Rescuers in gloves, often in the rain, lift a 7.1 kg machine by this grip. It surrounds a steel rod, 10 mm in diameter and 138 mm long, whose ends are held in the machine's frame; the grip fills the rod's middle, between two curved walls about 100 mm apart, and must not turn on it. The leg round it slopes at 44 degrees, and the grip should lie along that slope. One grip may carry the whole weight, 70 N, and about 210 N when the machine is snatched up. It is wiped with disinfectant, and 3,000 are made a year.

A soft, weatherproof grip that can't turn on its rod points to EPDM pressed and bonded straight onto the steel. The mould parts across the middle of the grip, so both ends draw freely.

The section is an ellipse, 43 mm along the leg's slope and 27 mm thick in the middle, about 111 mm round. Toward the ends it thins to some 18 mm. The 7 mm swell is all on the outer side, where the palm lies; the inner side stays nearly straight. At the ends about 4 mm of rubber still covers the rod.

The end faces follow the curved walls with a 0.2 mm gap, so no finger or strap catches between them. The rod carries the 210 N into the frame, and the rubber only spreads it over the hand.

CAD program (FreeCAD, mm):

```python
"""Handle."""

import math

import FreeCAD as App
import Part
from FreeCAD import Vector

FAR = 120  # beyond the deepest moulding
WINDOW_ROWS = [
    ((251, -2, 188), (234, -2, 215), (219, -2, 220)),
    ((251, 13, 189), (233, 11, 216), (218, 13, 221)),
    ((248, 29, 200), (229, 24, 224), (215, 29, 231)),
    ((243, 43, 223), (222, 37, 240), (209, 42, 247)),
    ((229, 55, 262), (209, 45, 269), (194, 55, 275)),
    ((208, 64, 303), (190, 50, 300), (175, 60, 298)),
    ((179, 68, 341), (164, 51, 330), (151, 59, 321)),
    ((144, 61, 372), (138, 45, 351), (128, 53, 337)),
    ((116, 47, 388), (123, 37, 365), (108, 46, 346)),
    ((97, 29, 397), (118, 22, 371), (98, 29, 347)),
    ((95, -2, 398), (117, -2, 372), (97, -2, 347)),
]
LINER_GAP = 0.2
LINER_WALL = 2.4
HANDLE_AT, HANDLE_TILT = (175, 321), 44  # axis, and the slope of the leg there
HANDLE_W, HANDLE_T, HANDLE_BULGE = 43, 20, 7
HANDLE_ROD_D = 10


def blend(net, steps):
    """Rows of points at even steps along the cubic B-spline that has the given rows as control points."""
    ends = [[a * 2 - b for a, b in zip(net[i], net[j])] for i, j in ((0, 1), (-1, -2))]
    rows, out = [ends[0], *net, ends[1]], []
    for k in range((len(net) - 1) * steps + 1):
        i = min(k // steps, len(net) - 2)
        t = k / steps - i
        weights = ((1 - t) ** 3, 3 * t**3 - 6 * t * t + 4, -3 * t**3 + 3 * t * t + 3 * t + 1, t**3)
        out.append([sum((p * (w / 6) for p, w in zip(column, weights)), Vector()) for column in zip(*rows[i:i + 4])])
    return out


def moved_in(rows, depth):
    """The same rows of control points, moved square to their surface."""
    out = []
    for k, row in enumerate(rows):
        along = [b - a for a, b in zip(rows[max(k - 1, 0)], rows[min(k + 1, len(rows) - 1)])]
        normals = [(row[j + 1] - row[j]).cross(along[j] + along[j + 1]).normalize() for j in range(len(row) - 1)]
        pairs = zip([normals[0], *normals], [*normals, normals[-1]])
        out.append([p + (a + b) * (depth / (1 + a.dot(b))) for p, (a, b) in zip(row, pairs)])
    return out


def curve(points):
    spline = Part.BSplineCurve()
    mults = [3] + [1] * (len(points) - 3) + [3]
    spline.buildFromPolesMultsKnots(points, mults, list(range(len(points) - 1)), False, 2)
    return spline.toShape()


def window(inset=0.0):
    """The opening in the right leg that the grip spans, from the curved wall at its -y end on toward +y; inset narrows it."""
    net = []
    for outer, crest, inner in ([Vector(x, -y, z) for x, y, z in row] for row in WINDOW_ROWS):
        past = (outer - inner).normalize() * 14
        net.append([outer + past, outer, crest, inner, inner - past])
    wires = [Part.Wire([curve(row)]) for row in moved_in(blend(net, 6), inset)]
    face = Part.makeLoft(wires, False, False, False, 8).Faces[0]
    return face.extrude(Vector(0, FAR, 0))


def make_handle():
    x, z = HANDLE_AT
    tilt = math.radians(HANDLE_TILT)
    across = Vector(math.cos(tilt), 0, -math.sin(tilt))
    up = Vector(math.sin(tilt), 0, math.cos(tilt))
    sections = []
    for k in range(-1, 6):
        bulge, less = HANDLE_BULGE * (1 - (k / 4) ** 2), 0.3 * k
        center = Vector(x, -13 * k, z) + up * (bulge / 2)
        ellipse = Part.Ellipse(
            center + across * (HANDLE_W / 2 - less),
            center + up * ((HANDLE_T + bulge) / 2 - less),
            center,
        )
        sections.append(Part.Wire([ellipse.toShape()]))
    half = Part.makeLoft(sections, True, False, False, 8)
    half = half.common(window(2 * LINER_GAP + LINER_WALL))
    half = half.common(Part.makeBox(2 * FAR, FAR, 2 * FAR, Vector(x - FAR, -FAR, z - FAR)))
    handle = half.fuse(half.mirror(Vector(0, 0, 0), Vector(0, 1, 0)))
    rod = Part.makeCylinder(HANDLE_ROD_D / 2, 2 * FAR, Vector(x, -FAR, z), Vector(0, 1, 0))
    return handle.cut(rod)


result = make_handle()
Part.show(result)
```
